- Carries the push of a hip drive from the outside of the left thigh round to a pad on its front.
- Datum: leg hinge; X down, Y back, Z outward.
- Top: lies on a socket face at Z -2.9, from X 13.7 to 44.5, 24.5 wide. A clamp plate closes on the other side, with M4 screws at X 20 and 38.
- Bottom: the pad turns on this part about a sideways axis, tilted 1.8 degrees, through X 252, Y -62, Z -116. The pad's bore is 12.2 mm. A 3 mm cross pin at the pad's centre limits the turn. A glued cap covers the tip from 15.5 mm past the pad's centre to its end.
- Load: 39 N fore and aft at the pad, reversing at every step. The pad should give by no more than a few millimetres.
- It lies against clothing: no sharp edges.
- Cost matters more than the last grams. 1,500 a year.

The shape winds in three directions, so milling it from solid would waste most of the block. Moulded carbon would be lighter but dearer. It is forged in 6061-T6, and only the seats are milled.

The section is about 22 × 7 with well rounded edges. It turns from nearly fore-and-aft at the top to 90 degrees at the pad, so its flat side stays toward the thigh as the path bends in.

Stiffness sets the thickness. The offset pad twists the strut with 39 × 116 = 4.5 N m. Over 200 mm, with a torsion constant near 2,000 mm⁴, that is 0.017 rad, or 2 mm at the pad.

At the top both faces are milled flat to 6.5 thick, with two 4.3 holes. The run-outs have a radius of 5.5, so no sharp step is left. The tip is forged with 1 mm of stock and machined to 12 mm for the pad's 12.2 bore, with a 3.1 cross hole.

The model, in build123d:

```python
"""Strut left."""

import math
from functools import cache
from build123d import *

PAD_DOWN, PAD_FORWARD, PAD_IN, PAD_TILT = 251.5, 62, 116, 1.8
SOCKET_LENGTH = 44.5
SOCKET_HEAD = 9.5
SOCKET_ROOT = 4.2
TAB_T, TAB_Z, TAB_SCREWS, TAB_HOLE, TAB_RUN_OUT, TAB_RIDGE = 6.5, -2.9, (20, 38), 4.3, 5.5, 57
STRUT = [  # down, out, forward, width, thickness, twist
    (45, 0.4, 0, 23, 8.6, 4), (52, 0.2, 0, 22.8, 8.3, 5.3), (72, -0.8, 0, 22, 7.5, 9), (98, -2.7, 1, 22, 7, 12), (122, -5.3, 5, 22, 7, 14), (146, -10, 12, 22, 7, 18),
    (170, -15.7, 21, 22, 7, 22), (193, -22, 30, 22, 7, 25), (211, -28, 39, 22, 7, 27), (224, -34, 45, 22, 7, 30), (235, -41.5, 51, 22, 7.5, 38),
    (245, -53, 56, 23, 8, 56), (250, -64, 59, 25, 8, 74), (252, -73, 61, 26, 9, 86), (252.4, -80, 62, 19, 11, 90), (252.4, -87, 62, 12.8, 12.6, 90)]
STRUT_ROUND = 0.46  # its edges' radius, as a part of its thickness
TIP_D = 12
TIP_FROM = -31
TIP_TO = 19
TIP_STOCK = 1
JOURNAL_FROM = -14
CROSS_PIN_HOLE = 3.1
TIP = Pos(PAD_DOWN, -PAD_FORWARD, -PAD_IN) * Rot(0, PAD_TILT, 0) * Plane((0, 0, 0), (0, 0, -1), (0, -1, 0)).location


def polar(r, degrees, z=0):
    return Vector(r * math.cos(math.radians(degrees)), r * math.sin(math.radians(degrees)), z)


def tan(degrees):
    return math.tan(math.radians(degrees))


def facing(a, b):
    """The direction, in degrees, in which the tangent from circle a to circle b looks outward."""
    return math.degrees(math.atan2(b[1] - a[1], b[0] - a[0]) - math.acos((a[2] - b[2]) / math.dist(a[:2], b[:2])))


def hull(circles, inset=0):
    """The face inside a taut line that runs anticlockwise round circles (x, y, r); a negative r is a hollow corner."""
    circles = [(x, y, r - inset) for x, y, r in circles]
    ways = [facing(a, b) for a, b in zip(circles, circles[1:] + circles[:1])]
    edges = []
    for k, (x, y, r) in enumerate(circles):
        come, go, (nx, ny, nr) = ways[k - 1], ways[k], circles[(k + 1) % len(circles)]
        turn = (go - come) % 360 if r > 0 else -((come - go) % 360)
        if r:
            edges.append(Edge.make_three_point_arc(*(Vector(x, y) + polar(r, come + turn * f) for f in (0, 0.5, 1))))
        edges.append(Edge.make_line(Vector(x, y) + polar(r, go), Vector(nx, ny) + polar(nr, go)))
    return Face(Wire(edges))


def outline(corners, inset=0):
    """A polygon with rounded corners (x, y, radius), drawn in by inset."""
    if sum(a[0] * b[1] - b[0] * a[1] for a, b in zip(corners, corners[1:] + corners[:1])) < 0:
        corners = corners[::-1]
    points, circles = [Vector(*c[:2]) for c in corners], []
    for k, corner in enumerate(corners):
        come, go = (points[k] - points[k - 1]).normalized(), (points[(k + 1) % len(points)] - points[k]).normalized()
        side = math.copysign(1, come.cross(go).Z)
        r = side * max(corner[2] - side * inset, 0.2) if len(corner) > 2 and corner[2] else 0
        centre = points[k] + Vector(0, 0, 1).cross(come + go) / (1 + come.dot(go)) * (inset + r)
        circles.append((centre.X, centre.Y, r))
    return hull(circles)


def oblong(w, h, r=0, x=0, y=0):
    return [(x - w / 2, y - h / 2, r), (x + w / 2, y - h / 2, r), (x + w / 2, y + h / 2, r), (x - w / 2, y + h / 2, r)]


def prism(shape, sizes, z0, z1, inset=0, draft=0, on=Plane.XY):
    """An outline or hull from z0 to z1; with draft it narrows toward z1."""
    ends = [(z0, inset), (z1, inset + abs(z1 - z0) * tan(draft))]
    if not draft:
        return on * Solid.extrude(Pos(0, 0, z0) * shape(sizes, inset), (0, 0, z1 - z0))
    return on * Solid.make_loft([Pos(0, 0, z) * shape(sizes, i).outer_wire() for z, i in ends], ruled=True)


def peg(d, z0, z1, at=(0, 0), draft=0, on=Plane.XY):
    """A round boss or hole, d across at z0; with draft it narrows toward z1."""
    plane, height = Plane((*at, z0), (1, 0, 0), (0, 0, z1 - z0)), abs(z1 - z0)
    return on * (Solid.make_cone(d / 2, d / 2 - height * tan(draft), height, plane) if draft else Solid.make_cylinder(d / 2, height, plane))


def chamfered(points):
    """The corners (r, z, chamfer) of a turned section as plain points."""
    out = []
    for k, (r, z, *size) in enumerate(points):
        near = [Vector(*points[n % len(points)][:2]) - Vector(r, z) for n in (k - 1, k + 1)]
        out += [(r + v.X / v.length * size[0], z + v.Y / v.length * size[0]) for v in near] if size else [(r, z)]
    return out


def section(points):
    """Half the section of a round piece, to be revolved about Z."""
    return Plane.XZ * Face(Wire.make_polygon(chamfered(points)))


SIDEWAYS = Plane.XZ  # sections along the hinge pin: (down, out)


def strut_stations():
    """For each row of STRUT the plane of its section: X forward, Y inward at the top and up at the pad, turned by no twist yet."""
    path = [Vector(down, 0, out) for down, out, *_ in STRUT]
    ways = [Vector(1, 0, 0), *((b - a).normalized() + (c - b).normalized() for a, b, c in zip(path, path[1:], path[2:])), Plane(TIP).x_dir]
    return [Plane(point - Vector(0, row[2], 0), (0, -1, 0), way) for point, way, row in zip(path, ways, STRUT)]


def strut_forging():
    root, stations = SOCKET_HEAD + SOCKET_ROOT, strut_stations()
    end = [(root, 0), (root + 2.5, -STRUT[0][3]), (3 * SOCKET_LENGTH, 0), (root + 2.5, STRUT[0][3])]
    parting, neck = Plane(Pos(0, 0, STRUT[0][1]) * Rot(-TAB_RIDGE, 0, 0)), STRUT[-1][3] / 2 + 0.25
    with BuildPart() as strut:
        for plane, (*_, width, thickness, twist) in zip(stations, STRUT):
            with BuildSketch(plane):
                RectangleRounded(width, thickness, STRUT_ROUND * thickness, rotation=twist)
        loft()
        add(Solid.extrude(strut.faces().sort_by(Axis.X)[0], (SOCKET_HEAD - STRUT[0][0], 0, 0)) & prism(outline, end, -20, 20, on=parting))
        add(TIP * Rot(0, 90, 0) * Solid.revolve(section([(0, TIP_FROM), (neck - 1, TIP_FROM), (neck, TIP_FROM + 1.6), (neck, JOURNAL_FROM + 0.3), (TIP_D / 2 + TIP_STOCK, JOURNAL_FROM + 1.3), (TIP_D / 2 + TIP_STOCK, TIP_TO - 0.4), (0, TIP_TO)]), 360, Axis.Z))
    return strut.part


def tab_flats():
    """What is milled from both faces of the tab, as (down, out)."""
    length = SOCKET_LENGTH + TAB_RUN_OUT
    return [outline(oblong(length, 12, TAB_RUN_OUT, length / 2, z)) for z in (TAB_Z - 6, TAB_Z + TAB_T + 6)]


@cache
def make_strut_left():
    along = Plane(TIP * Rot(0, 90, 0))
    with BuildPart() as strut:
        add(strut_forging())
        extrude([SIDEWAYS * flat for flat in tab_flats()], STRUT[0][3], both=True, mode=Mode.SUBTRACT)
        add(peg(2 * TIP_D, JOURNAL_FROM, 2 * TIP_TO, on=along) - peg(TIP_D, JOURNAL_FROM, 2 * TIP_TO, on=along), mode=Mode.SUBTRACT)
        add([peg(TAB_HOLE, -10, 10, (x, 0)) for x in TAB_SCREWS] + [peg(CROSS_PIN_HOLE, -TIP_D, TIP_D, on=Plane(TIP))], mode=Mode.SUBTRACT)
    return strut.part


result = make_strut_left()
```
